A technician's thumb pushes this grip sideways, to the right, with up to 20 N to release a power module. It sits on a steel tongue 0.8 mm thick whose mid-plane lies 1.8 mm below the case top; from the case's left side and front face, the tongue spans 0.6 to 5.3 mm across and reaches 14.8 mm forward, with a 2 mm hole 2.95 mm across and 10.15 mm forward. The grip may not rise above the case top or overhang the left side by more than 3 mm, and as it moves 7 to 8 mm right it must clear a mains inlet flange that starts 8.4 mm across, 4.4 mm below the case top, and stands 4 mm forward; it must not spread a flame, and 30,000 are needed yearly.

A clip or screw would crowd a grip this small, so it is moulded straight over the tongue in black PC-ABS V0. Plastic fills the 2 mm hole and locks it against being pulled off.

The mould parts on the tongue's mid-plane, and the sides taper 1.5° away from it both ways. The body is 7.7 mm wide, 12.3 mm long and 4.5 mm high, its top level with the case. It starts 4 mm ahead of the face, where the inlet's flange ends.

Five upright ribs, 2.2 mm across, line the left side, where the thumb pushes; they stand 1.8 mm past the case. The right half of the underside is stepped up to 3.4 mm below the case top, so it passes 1 mm above the inlet flange. The step also keeps the plastic under the tongue thin there, 1.2 mm.

CAD program (CadQuery, mm):

```python
"""Thumb tab, drawn in its place on the case.

x = 0 is the middle of the case, whose left side lies at x = -53; y = 0 is its front face, and forward is -y;
z = 0 is its underside, and its top lies at z = H = 41.8.
"""

import cadquery as cq

T = 0.8  # sheet
FAN, FAN_PLAY, PLAY, GAP = 40, 0.1, 0.2, 0.4
H = FAN + 2 * (FAN_PLAY + T)  # the fan fills the height; the case passes the 42 inside a 1U server
ROOF = H - T
LEAF_T = 0.8
TONGUE_X, TONGUE_Z = (-53, -46.7), ROOF - GAP - PLAY
TAB_X, TAB_Y, TAB_Z = (-54, -46.3), (-16.3, -4), (H - 4.5, H)
TAB_STEP, TAB_RIBS, TAB_RIB = (-50.2, H - 3.4), 5, 2.2


def make_tongue():
    left, right = TONGUE_X
    return (
        cq.Workplane("XY", origin=(0, 0, TONGUE_Z))  # tongue, keyed into the thumb tab
        .polyline([(left + 0.6, 0), (left + 0.6, TAB_Y[0] + 1.5), (right - 1, TAB_Y[0] + 1.5), (right - 1, 0)])
        .close()
        .moveTo((left + right) / 2 - 0.2, sum(TAB_Y) / 2)
        .circle(1)
        .extrude(-LEAF_T)
    )


parting, length = TONGUE_Z - LEAF_T / 2, TAB_Y[1] - TAB_Y[0]
outline = cq.Sketch().rect(TAB_X[1] - TAB_X[0], length).vertices().fillet(0.5)

tab = cq.Workplane("XY")
for z in TAB_Z:
    rise = z - parting
    body = (
        cq.Workplane("XY", origin=(sum(TAB_X) / 2, sum(TAB_Y) / 2, parting))
        .placeSketch(outline)
        .extrude(rise, taper=1.5)
    )
    ribs = (
        cq.Workplane("XY", origin=(TAB_X[0] + 0.3, sum(TAB_Y) / 2, parting))
        .rarray(1, (length - TAB_RIB - 0.2) / (TAB_RIBS - 1), 1, TAB_RIBS)
        .circle(TAB_RIB / 2)
        .extrude(rise, taper=1.5)
    )
    tab = tab.union(body).union(ribs)

step = (
    cq.Workplane("XZ")
    .polyline([TAB_STEP, (TAB_STEP[0] - 1, TAB_Z[0]), (TAB_X[1], TAB_Z[0]), (TAB_X[1], TAB_STEP[1])])
    .close()
    .extrude(-TAB_Y[0])
    .edges("|Y")
    .edges(cq.selectors.NearestToPointSelector((TAB_STEP[0], TAB_Y[0] / 2, TAB_STEP[1])))
    .fillet(0.6)
)

result = tab.cut(step).cut(make_tongue())
```
